Hair must be kept out of a small robot's drive gears, and their two shafts need support at the top. Taking the spindle's axis and the gearbox plate's upper face as datum, the 2 mm spindle turns and ends 10 mm up; a fixed 2 mm pin at x -21 ends 9.7 mm up; the gears are 35.7 mm across round the spindle and 20.7 mm round the pin, and their hubs end at 7.6 mm; a motor pinion at x -33.5 ends at 4.8 mm and must not creep up. The plate has a locating ridge 1 mm high, with outer radii of 19.15 mm round the spindle and 12.15 mm round the motor, and 2.9 mm screw holes at (25, 0) and (-22, ±20.5); the ceiling is 13.2 mm up, the spindle pushes sideways with up to 3 N, and the yearly need is 200,000.

The cover is also a bearing, so it is injection moulded in PA6, which runs well on greased steel. Separate bushes would only add pieces: 3 N on 2 x 1.6 mm of shaft, between the chamfers, is 0.9 MPa.

It is a tub with 1.2 mm walls that follows the two radii and slips over the ridge with 0.15 mm of play. Its roof lies 10.2 mm up. Two blind bores of 2.1 mm start 0.2 mm above the hubs and end 0.3 mm beyond the spindle's tip. Small bosses outside keep 1 mm of plastic over them, and reach 11.3 mm, still clear of the ceiling.

A thin post inside ends 0.5 mm above the motor pinion, so the pinion cannot work off its shaft. Three ears, 7 mm wide, take the screws. The open side faces down, and the mould needs no slides.

The model, in CadQuery:

```python
"""Gearbox cover. The spindle's axis is x = y = 0; the gearbox plate's upper face is at z = 24 (GEARBOX_FLOOR), not at 0."""

from math import radians, sqrt, tan
import cadquery as cq

WALL = 1.2
DRAFT = 0.75  # degrees
LEAD = 0.3  # lead-in chamfer
CLOSE_D = 2.1
LARGE_CLEAR = 2.9
MODULE = 0.5
PINION_N = 10
CLUSTER_N = 40
CLUSTER_PINION_N = 14
SPINDLE_N = 70
TURRET_TOP = 21.8
CLUSTER_X = -MODULE * (CLUSTER_PINION_N + SPINDLE_N) / 2
MOTOR_X = CLUSTER_X - MODULE * (PINION_N + CLUSTER_N) / 2
WASHER_T = 1
GEARBOX_Z = TURRET_TOP + WASHER_T
GEARBOX_FLOOR = GEARBOX_Z + WALL
GEARBOX_R, GEARBOX_TAIL_R, GEARBOX_TOP = 20.5, 13.5, 34.2
GEARBOX_SCREWS = [(25, 0), (-22, 20.5), (-22, -20.5)]  # from the spindle's axis
GEARS_TOP = 31.6
SPINDLE_Z = 14
SPINDLE_L = 20
MOTOR_SHAFT = 6


def lean(height):
    """How far a drafted wall leans over that height."""
    return abs(height) * tan(radians(DRAFT))


def level(z):
    return cq.Workplane("XY", origin=(0, 0, z))


def tub(grow, z0, z1, radius):
    """A drafted prism whose far edge is rounded."""
    big, small = GEARBOX_R + grow, GEARBOX_TAIL_R + grow
    c = (small - big) / -MOTOR_X
    s = sqrt(1 - c * c)
    return (
        level(z0)
        .moveTo(big * c, -big * s)
        .threePointArc((big, 0), (big * c, big * s))
        .lineTo(MOTOR_X + small * c, small * s)
        .threePointArc((MOTOR_X - small, 0), (MOTOR_X + small * c, -small * s))
        .close()
        .extrude(z1 - z0, taper=DRAFT)
        .faces(">Z")
        .edges()
        .fillet(radius)
    )


def cones(places, d0, z0, d1, z1):
    cone = cq.Solid.makeCone(
        d0 / 2, d1 / 2, abs(z1 - z0), cq.Vector(0, 0, 0), cq.Vector(0, 0, 1 if z1 > z0 else -1)
    )
    return level(z0).pushPoints(places).eachpoint(lambda loc: cone.moved(loc), True)


def pegs(places, d, z0, z1):
    """Drafted bosses or cores, d across at z0."""
    return cones(places, d, z0, d - 2 * lean(z1 - z0), z1)


shafts, roof = [(0, 0), (CLUSTER_X, 0)], GEARBOX_TOP - WALL
peg_end = GEARS_TOP + 0.2
(front_x, _), (side_x, side_y), _ = GEARBOX_SCREWS

# The ears' strips run on across the inside, which the cavity then clears
front_ear = level(GEARBOX_FLOOR).center(front_x / 2, 0).slot2D(front_x + 7, 7).extrude(WALL)
side_ears = level(GEARBOX_FLOOR).center(side_x, 0).slot2D(2 * side_y + 7, 7, 90).extrude(WALL)

cover = (
    tub(0, GEARBOX_FLOOR, GEARBOX_TOP, 1.8)
    .union(front_ear)
    .union(side_ears)
    .cut(tub(-WALL, GEARBOX_FLOOR, roof, 0.6))
    .union(pegs(shafts, 4.6, roof, peg_end))
    .union(pegs(shafts, 4.6, GEARBOX_TOP, GEARBOX_TOP + 1.1))
    .union(pegs([(MOTOR_X - 1.8, 0)], 1.4, roof, GEARBOX_Z + MOTOR_SHAFT + 0.5))  # keeps the pinion on its shaft
)

# Blind shaft holes with a lead-in at the mouth
cover = cover.cut(
    level(peg_end).pushPoints(shafts).circle(CLOSE_D / 2).extrude(SPINDLE_Z + SPINDLE_L + 0.3 - peg_end)
).cut(cones(shafts, CLOSE_D + 2 * LEAD, peg_end, CLOSE_D, peg_end + LEAD))

# Screw holes
cover = cover.cut(level(GEARBOX_FLOOR).pushPoints(GEARBOX_SCREWS).circle(LARGE_CLEAR / 2).extrude(WALL))

result = cover
```
